Three electrical units go on the inside of a truck's steel side plate, and should be wired on a bench first. They need a common carrier.

Datum: midway between two 9 mm holes in the side plate, level and 110 mm apart; screws enter them from outside.

Units, with their M4 hole patterns:
- safety controller, 130 × 92 × 48 mm, holes 116 × 70 mm
- converter, 120 × 64 × 38 mm, holes 106 × 44 mm; it gives off some 30 W
- horn, 98 × 70 × 30 mm, two holes 84 mm apart

Room: 83 mm ahead of the datum, 91 mm behind, 21 mm below, 320 mm above, and 60 mm deep from the side plate. Floor shocks; dry air. 300 a year.

The room is tall and narrow, so the units stand one above the other: horn, converter, then controller at the top. The plate is 155 mm wide and 327 mm high.

Depth is tight: the controller takes 48 of 60 mm. A flat plate lying directly on the side plate costs least of it. At 8 mm thick it leaves 4 mm free, and still holds full threads for the units' M4 screws and for the two M8 screws from outside. There are no nuts to drop into the truck.

Aluminium 5052 spreads the converter's heat over the plate and into the steel behind. It stays bare for the same reason. With the units it weighs about 2.3 kg, so the two M8 screws along the lower edge carry it. It is laser-cut and tapped, without a bend. The ten M4 holes are drilled, as their 3.3 mm cores are too small for the laser in 8 mm plate.

The model, in OpenSCAD:

```openscad
// Safety tray, in the truck's coordinates: x runs backward and z up, and the
// brief's datum lies at x = 28, z = 328. The plate's middle plane is y = 0, and
// the side plate lies on its +y face.

$fn = 96;
eps = 0.01;

SIDES = [-1, 1];
TRAY_BOLTS = [[-27, 328], [83, 328]];
TRAY_T = 8;

TRAY_LOW = [-45, 308];
TRAY_HIGH = [110, 635];
TRAY_R = 6;

function grid(long, wide, about = [0, 0]) =
    [for (a = SIDES, b = SIDES) about + [a * long / 2, b * wide / 2]];

// Centres as (x, z)
SAFETY = [35, 575];
SAFETY_HOLES = grid(116, 70);
CONVERTER = [35, 470];
CONVERTER_HOLES = grid(106, 44);
HORN = [45, 385];
HORN_HOLES = [for (s = SIDES) [s * 42, 0]];
units = [[SAFETY, SAFETY_HOLES, 4], [CONVERTER, CONVERTER_HOLES, 4], [HORN, HORN_HOLES, 4]];

module outline() {
    offset(r = TRAY_R) offset(delta = -TRAY_R)
        translate(TRAY_LOW) square(TRAY_HIGH - TRAY_LOW);
}

// Holes through the plate, at points (x, z)
module holes(points, diameter) {
    for (p = points)
        translate(p)
            cylinder(d = diameter, h = TRAY_T + 2 * eps, center = true);
}

module tray() {
    rotate([90, 0, 0])
        difference() {
            linear_extrude(height = TRAY_T, center = true) outline();
            holes(TRAY_BOLTS, 8);
            for (unit = units)
                translate(unit[0]) holes(unit[1], unit[2]);
        }
}

tray();
```
